- The turning top of a drone's outrunner motor. It joins magnet ring, shaft and propeller hub.
- Heights are from the motor's mounting face, in mm.
- Magnet ring: bore 106, outside 110, top at 40.5. Inside it stand 28 magnets, 8.4 wide, with tops at 36.
- Stationary windings reach 39 high and lie within a radius of 48.
- Shaft: 14.04 diameter up to 51.5, where a 16 head begins.
- Propeller hub: flat underside at 51.5, four M4 screws on a 28 circle; its two arms reach out to a radius of 49. Under each arm the end of an M6 blade bolt stands out 1.5, at a radius of 37.
- Torque 11 N m at peak, lift 230 N, 2,620 rpm.
- The windings need cooling air.
- Open to rain and spray.
- 1,200 a year.

Concentric seats for ring and shaft matter most at 2,620 rpm, so the bell is turned from 6061-T6, with light milling after.

The magnet ring is pressed 0.08 mm tight on a spigot 106.08 mm across. Above the magnets the spigot is unbroken, so it grips evenly. Its lowest 3 mm are slotted 8.6 mm wide at 28 places, and the fingers left between stand between the magnets. They key the ring: 11 N m shared by 28 fingers is under 8 N each.

The crown is 2.5 mm thick, with its underside at 44.5, 5.5 mm above the windings. A central boss rises to 51.5, which gives 7 mm for the shaft's seat and the M4 threads and lifts the hub's arms clear of the crown, with 3 mm left under their bolt ends. Lift pulls the boss up against the shaft's head, so the press fit doesn't carry it.

Eight 20 mm windows and 18 rim vents let air through.

CAD program (build123d, mm):

```python
"""Motor bell."""

import math
from collections import namedtuple
from build123d import *

MOTOR_D = 110
STATOR_H = 26
STATOR_Z = 10
MAGNETS = 28
MAGNET_W = 8.4
RING_BORE = 106
BELL_Z = 40.5
BELL_ROOF = 44.5
BELL_TOP = 47
BELL_BOSS = 51.5
SHAFT_SEAT = 14
VENTS, VENT_D, VENT_R, VENT_Z, VENT_H, WINDOWS, WINDOW_D, WINDOW_R = 18, 16, 57.3, 41.3, 3, 8, 20, 37
HUB_PCD = 28
PITCH = {3: 0.5, 4: 0.7, 5: 0.8, 6: 1.0}
Z = Vector(0, 0, 1)
CUT = Mode.SUBTRACT
Bore = namedtuple("Bore", "at along d depth tapped blind", defaults=(False, False))


def sin(angle):
    return math.sin(math.radians(angle))


def cos(angle):
    return math.cos(math.radians(angle))


def outline(points, r=0):
    """A closed polygon, its corners rounded by r."""
    turning = sum(a[0] * b[1] - a[1] * b[0] for a, b in zip(points, points[1:] + points[:1]))
    with BuildSketch() as s:
        Polygon(*(points if turning > 0 else points[::-1]), align=None)
        if r:
            fillet(s.vertices(), r)
    return s.sketch


def circles(d, *centres):
    with BuildSketch() as s:
        with Locations(*(centres or [(0, 0)])):
            Circle(d / 2)
    return s.sketch


def span(u0, u1, v0, v1, r=0):
    return outline([(u0, v0), (u1, v0), (u1, v1), (u0, v1)], r)


def polar(r, count, start=0):
    return [(r * cos(start + 360 * k / count), r * sin(start + 360 * k / count)) for k in range(count)]


def pad(plane, sketch, start, end, mode=Mode.ADD):
    return extrude(plane.offset(start) * sketch, end - start, dir=plane.z_dir, mode=mode)


def pad_z(sketch, start, end, mode=Mode.ADD):
    return pad(Plane.XY, sketch, start, end, mode)


def turned(profile, mode=Mode.ADD):
    """A profile of (radius, z) revolved about z."""
    return revolve(Plane.XZ * outline(profile), Axis.Z, mode=mode)


def drill(bores):
    """Holes; a blind thread has three pitches of core hole under it."""
    tools = []
    for b in bores:
        mouth = Plane(b.at, z_dir=b.along)
        tools.append(Solid.make_cylinder(b.d / 2, b.depth, mouth))
        if b.blind:
            tools.append(Solid.make_cylinder((b.d - PITCH[b.d]) / 2, 3 * PITCH[b.d], mouth.offset(b.depth)))
    add(tools, mode=CUT)


BELL_SPIGOT, BELL_ROOM, RING_GRIP, FINGER_L, FINGER_GAP = STATOR_Z + STATOR_H + 0.2, 50.5, 0.08, 3, MAGNET_W + 0.2
BELL_FOOT = BELL_SPIGOT - FINGER_L
BELL_CROWN = [(20, BELL_BOSS), (24, BELL_TOP), (MOTOR_D / 2 - 1.5, BELL_TOP), (MOTOR_D / 2, BELL_TOP - 1.5), (MOTOR_D / 2, BELL_Z)]
BELL_SKIRT = [(RING_BORE / 2 - 0.3, BELL_FOOT), ((RING_BORE + RING_GRIP) / 2, BELL_FOOT + 1), ((RING_BORE + RING_GRIP) / 2, BELL_Z)]
BELL_INSIDE = [(BELL_ROOM, BELL_FOOT), (BELL_ROOM, BELL_ROOF), (SHAFT_SEAT / 2, BELL_ROOF), (SHAFT_SEAT / 2, BELL_BOSS - 0.6), (SHAFT_SEAT / 2 + 0.6, BELL_BOSS)]
BELL_HOLES = [Bore((x, y, BELL_ROOF), Z, 4, BELL_BOSS - BELL_ROOF, True) for x, y in polar(HUB_PCD / 2, 4)]

with BuildPart() as p:
    turned(BELL_CROWN + BELL_SKIRT[::-1] + BELL_INSIDE)
    pad_z(Sketch([Rot(0, 0, 360 * k / MAGNETS) * span(48, 58, -FINGER_GAP / 2, FINGER_GAP / 2).face() for k in range(MAGNETS)]), BELL_FOOT, BELL_SPIGOT, CUT)
    pad_z(circles(VENT_D, *polar(VENT_R, VENTS)), VENT_Z, VENT_Z + VENT_H, CUT)
    pad_z(circles(WINDOW_D, *polar(WINDOW_R, WINDOWS, 22.5)), BELL_ROOF, BELL_TOP, CUT)
    drill(BELL_HOLES)

result = p.part
```
